Some robots take microplates crosswise and others lengthwise, and this insert in an instrument's deck decides which; it is set once, at installation, and 150 are made a year. It lies in a pocket with 3.5 mm corner radii, 64.1 x 32.1 mm and 5 mm deep, whose centre is the datum (x right, y to the rear), and a groove in the deck, 5.1 wide and 3 deep, meets it at x = -27 at front and rear. A tray turns on a pivot that moves forward along x = -73 to y = -39, and its 5 mm pin, reaching 2.5 mm below the deck, comes in along the groove 46 mm right of the pivot and 78 mm ahead; it must either run straight on, or end 78 mm right and 46 mm behind with the tray turned by 90 degrees, where a peg stops the swing and the pin can push with 59 N.

Both paths fit in one piece if it can be turned end for end. One end has a straight groove at x = 27, the other a groove that enters at -27 and bends across. A single M3 thread in the centre holds it either way round, reached from under the deck.

As the tray swings, the pin moves out to √(78² + 46²) = 90.6 mm from the pivot, so to x = 17.6. The cross groove ends at 21.8, which leaves 1.7 mm beyond the pin. Its front wall is at y = 4.5, exactly where the pin rests when the tray is square.

At each end of the swing the tray is held between one wall and the peg. A close opposite wall could jam it, so this groove is 1.3 mm wider than the straight one.

The piece is milled from stainless steel, as the pin rubs on its walls and spills reach it. At 4.8 mm thick it lies 0.2 mm below the deck, and its groove floor is level with the deck's.

The model, in OpenSCAD:

```openscad
// Selector.

$fn = 96;

PIVOT_X = 53;
PIVOT_Y = 55;
PIN_DX = 78;
PIN_DY = 46;
PIN_D = 5;
GROOVE_W = 5.1;
GROOVE_D = 3;
GROOVE_R = 8;
GROOVE_X = PIVOT_X + PIN_DY;
GROOVE_Y = PIVOT_Y + PIN_DY;
RELIEF = 1.3;
SELECTOR_X = 126;
SELECTOR_Y = 94;
SELECTOR_L = 64;
SELECTOR_W = 32;
SELECTOR_T = 5;
CORNER_R = 4;
SCREW_M = 3;
eps = 0.01;

function arc(centre, r, from, to, steps = 24) =
    [for (i = [0:steps]) let (a = from + (to - from) * i / steps) centre + r * [cos(a), sin(a)]];

// A groove that swings the tray crosswise at the end of its travel, and a straight one that doesn't.
//
// At each end of the swing the tray is held between one wall and the peg, so the other wall is relieved.
module selector_tracks() {
    x = GROOVE_X - SELECTOR_X;
    y = GROOVE_Y - SELECTOR_Y;
    half = GROOVE_W / 2;
    width = GROOVE_W + RELIEF;
    reach = PIVOT_X - SELECTOR_X + sqrt(pow(PIN_DX, 2) + pow(PIN_DY, 2)) + 1;
    left = x + half - width;
    front = y - PIN_D / 2;
    back = SELECTOR_W / 2 + 6;
    inner = GROOVE_R - half;
    outer = inner + width;
    centre = [left + outer, front + outer];

    polygon(concat(
        [[left, back]],
        arc(centre, outer, 180, 270),
        [[reach, front], [reach, front + width]],
        arc(centre, inner, 270, 180),
        [[left + width, back]]
    ));
    translate([reach, front + width / 2])
        circle(d = width);
    translate([-x, 0])
        square([GROOVE_W, SELECTOR_W + 12], center = true);
}

difference() {
    linear_extrude(SELECTOR_T - 0.2)
        offset(r = CORNER_R)
            square([SELECTOR_L - 2 * CORNER_R, SELECTOR_W - 2 * CORNER_R], center = true);
    translate([0, 0, SELECTOR_T - GROOVE_D])
        linear_extrude(GROOVE_D)
            selector_tracks();
    translate([0, 0, -eps])
        cylinder(d = SCREW_M, h = SELECTOR_T + eps);
}
```
